- Left hand of a toy robot, a closed red fist. It grips nothing.
- The arm is made in two halves that close round whatever reaches into it. Its end face is the datum: origin on the forearm's axis, x away from the body, y to the rear, z up; mm.
- End wall 1.4 thick, with an opening 4.3 in x by 6.3 in y. Above the wall, a round room 8.8 across and 5 high.
- The forearm's end is 11.6 across, and the fist should look right against it.
- The robot's knee passes 9 from the axis on the body side.
- A child may pull it with 90 N or twist it. It must neither come out nor turn.
- Quantity: 300,000 a year; colour must not chip.

The opening is oblong, so a flat stem of 4.2 × 6.2 mm both holds the fist and stops it turning. Above the wall, a round flange 8.4 mm across and 1.3 mm thick keeps it in. A straight 90 N pull puts 3.5 MPa on the stem. A sideways one bends it with 90 × 7 / 18 mm³ = 35 MPa, near the limit of ABS, so that is to be tested.

I mould it in red ABS, with the parting on the ridge along the front and back of the hand. The fingers then draw to both sides, and the thumb and heel toward the body.

A solid fist would be over 10 mm thick, slow to cool and likely to sink on its show face. The palm is therefore cored from the body side. The hollow is about 7 mm square and leaves about 2 mm of wall on the outside.

Four fingers, 2.3 mm wide at a pitch of 2.5 mm, give the relief. The heel reaches 6 mm toward the body and clears the knee by 3 mm.

The part in CadQuery (millimetres):

```python
"""Fist. The wrist is at z = 0 and the palm faces -x; the mould parts on the ridge."""

import math
import cadquery as cq

WALL = 1.4
GAP = 0.1  # round a piece that lies in another
FIST = [(-13.1, -1.8, 2, 4.4, 4), (-11.9, -3.9, 3.6, 5.8, 5), (-9.7, -4.5, 4.7, 5.9, 5), (-9.3, -4.9, 5.5, 6.7, 5.4), (-3.2, -5, 5.2, 6.6, 5.3), (-0.2, -4.6, 4.6, 4.9, 4)]
FINGERS, FINGER_PITCH, FINGER_W = 4, 2.5, 2.3
FINGER = [(-4.7, -12.2, 1.2), (0, -13.7, 1.5), (3.8, -12.3, 0.8), (4.6, -10.7, 0), (6.1, -9.6, 0.8), (5.2, -7, 0.8), (-5.5, -8.4, 0.8)]  # x, z
THUMB, THUMB_X = [(-7.2, -10.6, 1), (-4.3, -10.6, 1), (-4.3, -5, 1), (-7, -5, 1)], -4.6  # y, z
HEEL, HEEL_X = [(-1, -3.8, 1), (5, -3.8, 1), (4.2, -0.6, 1), (-1, -0.6, 1)], -6
PALM, PALM_X = [(-3.6, -10.2, 1.2), (3.6, -10.2, 1.2), (3.6, -3.1, 1.2), (-3.6, -3.1, 1.2)], 3  # cored hollow
FIST_STEM, FIST_FLANGE_D = (4.2, 6.2), 8.4
FLANGE_T = 1.3


def outline(plane, origin, corners, grow=0):
    """A wire through corners (x, y, radius) on a plane, given anticlockwise, and moved out by grow."""
    bends = []
    for a, b, c in zip([corners[-1], *corners], corners, [*corners[1:], corners[0]]):
        a, b, c, r = cq.Vector(a[:2]), cq.Vector(b[:2]), cq.Vector(c[:2]), b[2]
        u, v = (b - a).normalized(), (c - b).normalized()
        corner = b + cq.Vector(u.y + v.y, -u.x - v.x) * (grow / (1 + u.dot(v)))
        radius = r and max(r + (grow if u.cross(v).z > 0 else -grow), 0.2)
        turn = math.acos(min(u.dot(v), 1)) / 2
        back = radius * math.tan(turn)
        bends.append([corner - u * back, corner + (v - u).normalized() * (radius / math.cos(turn) - radius), corner + v * back] if radius else [corner])
    edges = []
    for bend, following in zip(bends, [*bends[1:], bends[0]]):
        if len(bend) == 3:
            edges.append(cq.Edge.makeThreePointArc(*bend))
        edges.append(cq.Edge.makeLine(bend[-1], following[0]))
    return cq.Wire.assembleEdges(edges).moved(cq.Plane.named(plane, origin).location)


under = WALL + GAP
fist = cq.Workplane(obj=cq.Solid.makeLoft(
    [outline("XY", (0, 0, z), [(inner, -corner, 0.9), (0, -ridge, 0), (outer, -corner, 0.9), (outer, corner, 0.9), (0, ridge, 0), (inner, corner, 0.9)])
     for z, inner, outer, ridge, corner in FIST], True))
for corners, reach in ((THUMB, THUMB_X), (HEEL, HEEL_X)):
    fist = fist.union(cq.Workplane(obj=cq.Solid.makeLoft(
        [outline("YZ", (x, 0, 0), corners, grow) for x, grow in ((0, 0), (reach + 0.6, -0.15), (reach, -0.7))], True)))
for k in range(FINGERS):
    y = (k - (FINGERS - 1) / 2) * FINGER_PITCH
    fist = fist.union(cq.Workplane(obj=cq.Solid.makeLoft(
        [outline("XZ", (0, y - way * FINGER_W / 2, 0), FINGER, grow) for way, grow in ((-1, -0.5), (-0.5, 0), (0.5, 0), (1, -0.5))], True)))
fist = fist.cut(cq.Workplane(obj=cq.Solid.makeLoft(
    [outline("YZ", (x, 0, 0), PALM, grow) for x, grow in ((HEEL_X - 1, 0.1), (PALM_X, -0.1))], True)))

# A flat stem, so that the fist cannot turn, and its flange
stem = cq.Workplane("XY", origin=(0, 0, under / 2)).box(*FIST_STEM, under + 1)
flange = (
    cq.Workplane("YZ")
    .polyline([(0, under - 0.05), (FIST_FLANGE_D / 2, under + 0.02), (FIST_FLANGE_D / 2, under + FLANGE_T - 0.07), (0, under + FLANGE_T)])
    .close()
    .revolve(360, (0, 0, 0), (0, 1, 0))
)

result = fist.union(stem).union(flange)
```
